- Fixed ring gear of a planetary gearbox, and also the piece of case between its front and rear housings.
- Datum: front housing's face. The rear housing's face lies 22 mm behind it. Each has a centring spigot, 45.99 mm across and 3 mm high.
- Three planets (27 teeth, module 0.6, 20°, 12 mm wide, teeth 0.02 mm thin) orbit at 13.5 mm radius, from 5.5 to 17.5 mm. Side load shifts them about 0.01 mm, an estimate. Backlash: 0.035 mm at most.
- M4 screws, 3.5 kN each, enter from the front on a 53 mm circle. The front housing has eight holes, 11° either side of each diagonal; the rear has four threads, behind one hole of each pair.
- Emergency stop, both ways: 40 Nm on the teeth, 50 Nm through the front joint, 10 Nm through the rear.
- Four M5 mounting screws with 8.5 mm heads go in alongside, on a 70 mm circle.
- Dusty, oily air outside; grease inside for 10,000 h. Liquid sealant closes both joints.
- 1,500 a year.

The planets' pitch circles reach 13.5 + 8.1 = 21.6 mm from the axis, so the ring has 72 teeth of module 0.6.

It is turned from 42CrMo4 tube and broached. The 46 mm recesses at both ends clear the 44.8 mm root circle, so the broach runs straight through. They are 3.3 mm deep, so the flat faces meet before the spigots bottom. The 15.4 mm of tooth left covers the planets.

Nitriding hardens the teeth without a quench, so they keep their form. Nickel plate protects the exposed outside. The tooth gaps are 0.015 mm wide of nominal. With the thinned planets that gives 0.035 mm of backlash, or 0.035/(2 x tan 20°) = 0.048 mm of radial room. That is all the backlash allowed, so rings and planets are sorted by tooth thickness and matched to stay within it.

At 0.1 friction, four screws hold 4 x 3,500 x 0.1 x 0.0265 = 37 Nm. That suits the rear joint but not the front. So four holes run through and four M4 threads take extra screws from the front.

The outside is round, 59.5 mm across, which leaves 1 mm beside the mounting screws' heads.

The model, in CadQuery:

```python
"""Ring gear."""

from math import acos, cos, degrees, pi, radians, sin, tan
import cadquery as cq

BODY_D = 59.5  # outside
RING_START, RING_END = 19, 41
EDGE, BREAK = 0.5, 0.3  # chamfers: on the recesses' rims; on the outer rims
SPIGOT_D = 46
RECESS_H = 3.3
SCREW = 4
SCREW_HOLE = 4.5
SCREW_PCD, PAIR_ANGLE = 53, 11
LONG_ANGLE, SHORT_ANGLE = 45 - PAIR_ANGLE, 45 + PAIR_ANGLE
CASE_TAP = 12
CORE = {4: 3.3, 5: 4.2}  # tap drills
TAP_ROOM = 2.5  # drilled beyond a thread
MODULE, PRESSURE_ANGLE = 0.6, 20
SUN_TEETH = 18
PLANET_TEETH = 27
RING_TEETH = SUN_TEETH + 2 * PLANET_TEETH
RING_BORE, RING_FILLET = MODULE * (RING_TEETH - 2), 0.17  # height of the round root
RING_BACKLASH = 0.015


def rod(d, z0, z1):
    """A cylinder on the z axis, between two heights."""
    return cq.Workplane("XY", origin=(0, 0, min(z0, z1))).circle(d / 2).extrude(abs(z1 - z0))


def tapped(d, depth):
    """The space of a blind tapped hole, up from the origin."""
    core, end = CORE[d] / 2, depth + TAP_ROOM
    return (
        cq.Workplane("XZ")
        .polyline([(0, 0), (d / 2, 0), (d / 2, depth), (core, depth), (core, end), (0, end + core / tan(radians(70)))])
        .close()
        .revolve(360, (0, 0, 0), (0, 1, 0))
    )


def four(pcd, angle):
    return cq.Workplane("XY").polarArray(pcd / 2, angle, 360, 4)


def tooth(teeth, root, tip, backlash=0):
    """Five points up each involute flank of the tooth on +x, as (radius, degrees)."""
    base = MODULE * teeth / 2 * cos(radians(PRESSURE_ANGLE))
    involute = lambda r: tan(acos(min(base / r, 1))) - acos(min(base / r, 1))
    half = (pi / 2 - backlash / MODULE) / teeth + involute(MODULE * teeth / 2)
    start = max(base, root + 0.1)
    radii = [root] + [start + (tip - start) * k / 4 for k in range(5)]
    return [(r, degrees(half - involute(r))) for r in radii]


def polar(r, angle):
    return r * cos(radians(angle)), r * sin(radians(angle))


def spur_outline(teeth, flank, crest=0):
    """With a crest, each tooth ends in an arc of that height."""
    (root, root_half), tip = flank[0], flank[-1][0]
    outline = cq.Workplane("XY").moveTo(*polar(root, -root_half))
    for k in range(teeth):
        turn = 360 * k / teeth
        rise = [polar(r, turn - half) for r, half in flank]
        fall = [polar(r, turn + half) for r, half in flank]
        outline = (
            outline.lineTo(*rise[1])
            .spline(rise[2:], includeCurrent=True)
            .threePointArc(polar(tip + crest, turn), fall[-1])
            .spline(fall[-2:0:-1], includeCurrent=True)
            .lineTo(*fall[0])
            .threePointArc(polar(root, turn + 180 / teeth), polar(root, turn + 360 / teeth - root_half))
        )
    return outline.close()


RING_GAPS = spur_outline(RING_TEETH, tooth(RING_TEETH, RING_BORE / 2, MODULE * (RING_TEETH / 2 + 1.05), -RING_BACKLASH), RING_FILLET)

length = RING_END - RING_START
tap = tapped(SCREW, CASE_TAP).val()

ring = (
    rod(BODY_D, 0, length)
    .faces("|Z")
    .edges()
    .chamfer(BREAK)
    .cut(rod(SPIGOT_D, 0, RECESS_H))
    .cut(rod(SPIGOT_D, length - RECESS_H, length))
    .faces("<Z or >Z")
    .edges(cq.selectors.RadiusNthSelector(0))
    .chamfer(EDGE)
    .cut(four(SCREW_PCD, LONG_ANGLE).circle(SCREW_HOLE / 2).extrude(length))
    .cut(four(SCREW_PCD, SHORT_ANGLE).eachpoint(lambda place: tap.moved(place)))
    .cut(RING_GAPS.extrude(length))
)

result = ring
```
